- A ball screw's upper end is held in a pair of angular contact bearings sunk in a block. This part passes the lock nut's clamping force to their inner rings.
- Datum: upper face of the upper inner ring, z = 0.
- Shaft diameter 8 mm. Its M8 x 1 thread runs from z = 1.3 to 8.3, where a coupling begins.
- Inner ring 12 mm outside diameter; the stationary outer ring starts at 12.1 mm.
- The block's top is at z = 2.3, with a 16 mm hole round the shaft.
- The lock nut is 4 mm thick and 13 mm across flats. A flat spanner must reach it.
- Loads: about 1,250 N from tightening, 170 N from the drive. Speed 1,200 rpm.
- 200 a year, used indoors.

Without a spacer the nut would sink 2.3 mm into the block's 16 mm hole, leaving 1.7 mm for a spanner, and would lie partly below the start of the thread. The nut's seat must lie above the block at z = 2.3, and low enough that 4 mm of nut ends before the coupling at 8.3. That allows 2.3 to 4.3 mm. A length of 3 mm puts the nut 0.7 mm above the block and leaves 1.3 mm below the coupling.

The outside is 10.4 mm, so the ring bears only on the rotating inner ring and stays 0.85 mm a side inside the stationary one. The 8.1 mm bore slides over the shaft and the first threads.

The end face is π/4 x (10.4² - 8.1²) = 33 mm². Tightening gives 1,250 / 33 = 38 MPa, which free-cutting steel bears easily. The ring is turned from bar, with parallel faces so that the nut does not tilt the bearings, then blackened against rust.

The part in CadQuery (millimetres):

```python
"""Bearing spacer."""

import cadquery as cq

SPACER_BORE = 8.1
SPACER_D = 10.4
SPACER_L = 3

result = (
    cq.Workplane("XY")
    .circle(SPACER_D / 2)
    .circle(SPACER_BORE / 2)
    .extrude(SPACER_L)
)
```
